Please design the drive pulley for a mini belt sander; 3,000 a year. It sits directly on the motor shaft, drives a cloth-backed belt by friction and keeps it in line, as the machine has no tracking adjuster.

Distances are from the front face of the motor's mounting wall.
- Shaft: 4.98 mm, ending at 21 mm, with a flat 2 mm from its axis over the last 14 mm.
- Motor screw heads stand out to 3.6 mm.
- Belt: 30 mm wide, 0.5 mm thick, from 9.5 to 39.5 mm. Its back must run 11.5 mm from the axis, which sets the slope of the working run.
- A nut beside the pulley comes within 13.8 mm of the axis.
- Polishing arbors with an M6 left-hand thread screw into the outer end and need 10 mm of it.

It turns at up to 9,000 rpm, clockwise from the belt side, and pulls up to 17 N. Grit is always present.

At 9,000 rpm the tread must run true to the bore, so both are turned in one chucking, from 6061 aluminium bar. The outer end and its thread follow in a second.

The tread is 23 mm across and 31 mm wide, half a millimetre to spare each side of the belt. A 2 mm rim at each end, 24.5 mm across, stands 0.75 mm above the tread. That is more than the belt's thickness, yet low enough to slip a slackened belt over, and it clears the nut by 1.5 mm.

Overall length is 35 mm, from 7 to 42 mm off the wall, so the inner face clears the screw heads by 3.4 mm and takes 14 mm of shaft. An M4 set screw 9 mm from that face lands on the flat. An 8 mm long one ends 1.5 mm below the tread.

The 5 mm bore runs right through and is also the drill size for M6. The left-hand thread is 12 mm deep with a countersunk mouth.

The part in CadQuery (millimetres):

```python
"""Pulley. z = 0 is its inner face, 7 mm off the motor's mounting wall, and z runs outward."""

import cadquery as cq

M4 = 4
M6 = 6
TREAD_D = 23
RIM_D = 24.5
RIM_W = 2
TREAD_W = 31
PULLEY_L = TREAD_W + 2 * RIM_W
SHAFT_D = 5
PULLEY_MOUTH, EDGE_BREAK = 0.5, 0.3
PULLEY_THREAD_L = 12  # M6 left-hand: the pulley turns clockwise and so draws an arbor tight
SET_SCREW_AT = 9

pulley = (
    cq.Workplane("XY")
    .circle(RIM_D / 2)
    .extrude(RIM_W)
    .faces(">Z")
    .workplane()
    .circle(TREAD_D / 2)
    .extrude(TREAD_W)
    .faces(">Z")
    .workplane()
    .circle(RIM_D / 2)
    .extrude(RIM_W)
    .faces("<Z or >Z")
    .edges()
    .chamfer(EDGE_BREAK)
)
pulley = pulley.faces(">Z").workplane(origin=(0, 0, PULLEY_L)).hole(SHAFT_D)
pulley = (
    pulley.faces(">Z")
    .workplane(origin=(0, 0, PULLEY_L))
    .cskHole(M6, M6 + 2 * PULLEY_MOUTH, 90, depth=PULLEY_THREAD_L)
)

set_screw = (
    cq.Workplane("YZ", origin=(TREAD_D / 2, 0, SET_SCREW_AT))
    .circle(M4 / 2)
    .extrude(-TREAD_D / 2)
)

result = pulley.cut(set_screw)
```
